Design the flexible blade that stirs dirt off a pool's floor and closes the gap under a cleaning robot's inlet. Heights count from the pool's floor. The blade is carried by a stainless rod, 2 mm across and 94 mm long, centred 12.3 mm up. Rod and blade lie in a frame with two arms 79 mm apart, whose underside is 9 mm up; each arm has a seat 4 mm wide that reaches 2.6 mm into it, and beyond that a 2.1 mm seat for the rod alone. The seats have round bottoms and straight sides, and are open at the top, where the robot's floor shuts them 14 mm up. The robot has just 1.1 N of push, so a blade bent back 2 mm along its whole width must cost less than half of that. Chlorinated water, 100,000 a year.

Stiffness decides this blade. EPDM of 55 Shore A has a modulus of about 3 MPa and stands chlorinated water. From the spine to the tip the blade is free over 8.8 mm. At 1.4 mm thick and 78 mm wide, bending it 2 mm takes 0.47 N. At 2 mm thick it would take 1.4 N, more than the robot's whole push.

The rubber is pressed flat round the primed rod. A spine, 4 mm across and 84 mm long, fills the wide seats and leaves 5 mm of bare rod at each end for the narrow ones. A round spine could turn in its seats. Bent 2 mm, the blade twists it with 0.47 N x 10.8 mm = 5.1 N mm, and only friction would resist, where the robot's floor squeezes the spine's ends by 0.3 mm. If it slipped, the blade would swing up instead of bending. So the spine's upper half has square shoulders, 4 mm wide and up to 14 mm over the pool's floor, and the seats' straight sides and the robot's floor keep it from turning over. Between the shoulders a low round crown stands 0.3 mm higher; the robot's floor squeezes it, which takes up play. The little that the rubber still gives in the seats only makes the blade bend more easily than the 0.47 N.

The blade is 78 mm wide between the arms. Below them, from 5 mm down to 1.5 mm over the floor, it widens to a lip of 96 mm, so that it also sweeps under the arms with 4 mm to spare. The lip's corners are rounded by 1 mm.

The part in FreeCAD (millimetres):

```python
"""Wiper."""

import math

import FreeCAD as App
import Part
from FreeCAD import Vector

FLOOR_Z = 14  # the robot's floor, which shuts the spine's seats
INLET_L = 80
WIPER_Z = 12.3
WIPER_L = 96
WIPER_T = 1.4
WIPER_TIP = 1.5
SPINE_D = 4
SPINE_L = 84
WIPER_LIP, WIPER_ROD_D, WIPER_ROD_L = 3.5, 2, 94  # a steel rod in the spine spans the inlet


def make_wiper_rod():
    return Part.makeCylinder(WIPER_ROD_D / 2, WIPER_ROD_L, Vector(0, -WIPER_ROD_L / 2, WIPER_Z), Vector(0, 1, 0))


def make_spine():
    r = SPINE_D / 2
    y = -SPINE_L / 2
    x = math.sqrt(r**2 - (FLOOR_Z - WIPER_Z) ** 2)
    left, right = Vector(-r, y, WIPER_Z), Vector(r, y, WIPER_Z)
    # square shoulders keep the spine from turning in its seats
    left_top, right_top = Vector(-r, y, FLOOR_Z), Vector(r, y, FLOOR_Z)
    crown_left, crown_right = Vector(-x, y, FLOOR_Z), Vector(x, y, FLOOR_Z)
    profile = Part.Wire([
        Part.Arc(left, Vector(0, y, WIPER_Z - r), right).toShape(),
        Part.LineSegment(right, right_top).toShape(),
        Part.LineSegment(right_top, crown_right).toShape(),
        Part.Arc(crown_right, Vector(0, y, WIPER_Z + r), crown_left).toShape(),
        Part.LineSegment(crown_left, left_top).toShape(),
        Part.LineSegment(left_top, left).toShape(),
    ])
    return Part.Face(profile).extrude(Vector(0, SPINE_L, 0))


lip = Part.makeBox(WIPER_T, WIPER_L, WIPER_LIP, Vector(-WIPER_T / 2, -WIPER_L / 2, WIPER_TIP))
lip = lip.makeFillet(1, [e for e in lip.Edges if e.Length < WIPER_T + 0.01])
blade = Part.makeBox(
    WIPER_T, INLET_L - 2, WIPER_Z - WIPER_TIP, Vector(-WIPER_T / 2, -(INLET_L - 2) / 2, WIPER_TIP)
)
wiper = lip.fuse(blade).removeSplitter()
wiper = wiper.fuse(make_spine()).removeSplitter()
wiper = wiper.cut(make_wiper_rod())

result = wiper
Part.show(result)
```
